- Joins the piston of an air cylinder to a crosshead that works a vacuum valve.
- Datum: the floor of the piston's socket. The socket is 16 mm across and 6 mm deep, with an O-ring in its wall centred 2.2 mm up. Behind the floor is a 4 mm web with a 6.4 mm hole.
- Crosshead: seat 100 mm from the datum, in a notch 13.1 mm wide and 4.75 mm deep. The metal there is 10 mm thick, with a 6.4 mm hole.
- Cylinder head: lined bush, 16 mm bore, and a rod seal behind it. With the rod drawn in, the bush ends 91 mm from the datum. Stroke 67 mm outward.
- Load: 1,710 N push, 1,600 N pull. Rollers on the crosshead take the side forces.
- One million cycles at 10 to 60 °C, beside wafer tools, where rust is not allowed.
- Yearly need: 600.

With the side forces taken elsewhere, the rod only pushes and pulls, and the bush sets its diameter. It is ground to 15.95 mm, which leaves 0.05 mm to run in.

Stainless 304 does not rust, but it cannot be hardened by heat treatment. Hard chrome, 10 µm thick, gives the surface that a million strokes through bush and seal need. The rod is made from bright bar, turned, milled and ground.

Each end has an M6 thread 14 mm deep. A pull of 1,600 N on the screw's 20.1 mm² is 80 MPa. Both holes are blind, so no air can leak out of the cylinder through the rod.

Two flats, 13 mm apart, key into the crosshead. They are 8 mm long and so begin 92 mm from the piston end. That keeps them 1 mm outside the bush when the rod is drawn in, and their edges never reach the lining or the seal. Both ends taper over 1.5 mm; at the piston end this lets the rod enter the O-rings without cutting them.

The part in CadQuery (millimetres):

```python
"""Piston rod."""

import cadquery as cq

EDGE = 0.5
FIT = 0.05
PORT = 9.73  # Rp1/8 pipe thread, listed in CORE only; the rod has none
CORE = {3: 2.5, 5: 4.2, 6: 5, 8: 6.8, 10: 8.5, PORT: 8.8}
CHIP_ROOM = 2.5
LIFT, CLAMP, AXLE_X = 55, 12, -139
STROKE = LIFT + CLAMP
HUB_BACK = 6
CYL_X = -261
BORE_L = 90
ROD_D = 16
CAP_SPIGOT = 5
BUMPER_T = 2.5
BUMPER_SEAT = 1.5
BUMPER_PROUD = BUMPER_T - BUMPER_SEAT
PISTON_X, PISTON_L = CYL_X + CAP_SPIGOT + BUMPER_PROUD, BORE_L - CAP_SPIGOT - STROKE - 2 * BUMPER_PROUD
ROD_SOCKET = 6
ROD_X = PISTON_X + PISTON_L - ROD_SOCKET
ROD_L, ROD_THREAD, ROD_LEAD, ROD_FLATS, ROD_FLATS_L = AXLE_X - HUB_BACK - ROD_X, 14, 1.5, 13, 8
UNDERSIDE = cq.Plane(origin=(0, 0, 0), xDir=(1, 0, 0), normal=(0, 0, -1))


def level(z):
    return cq.Plane(origin=(0, 0, z), xDir=(1, 0, 0), normal=(0, 0, 1))


def hole(body, face, d, depth):
    return body.copyWorkplane(cq.Workplane(face)).circle(d / 2).cutBlind(-depth)


def tapped(body, face, d, depth):
    body = hole(body, face, d, depth)
    return hole(body, face, CORE[d], depth + CHIP_ROOM)


rod_r = (ROD_D - FIT) / 2
rod = (
    cq.Workplane("XZ")
    .polyline([
        (0, 0),
        (rod_r - EDGE, 0),
        (rod_r, ROD_LEAD),
        (rod_r, ROD_L - ROD_LEAD),
        (rod_r - EDGE, ROD_L),
        (0, ROD_L),
    ])
    .close()
    .revolve(360, (0, 0, 0), (0, 1, 0))
)
rod = tapped(rod, UNDERSIDE, 6, ROD_THREAD)
rod = tapped(rod, level(ROD_L), 6, ROD_THREAD)

flat_x = (ROD_FLATS + ROD_D) / 2
flats = (
    cq.Workplane(level(ROD_L - ROD_FLATS_L))
    .pushPoints([(flat_x, 0), (-flat_x, 0)])
    .rect(ROD_D, ROD_D)
    .extrude(2 * ROD_FLATS_L)
)
rod = rod.cut(flats)
rod = rod.faces(">Z").edges("|Y").chamfer(EDGE)

result = rod
```
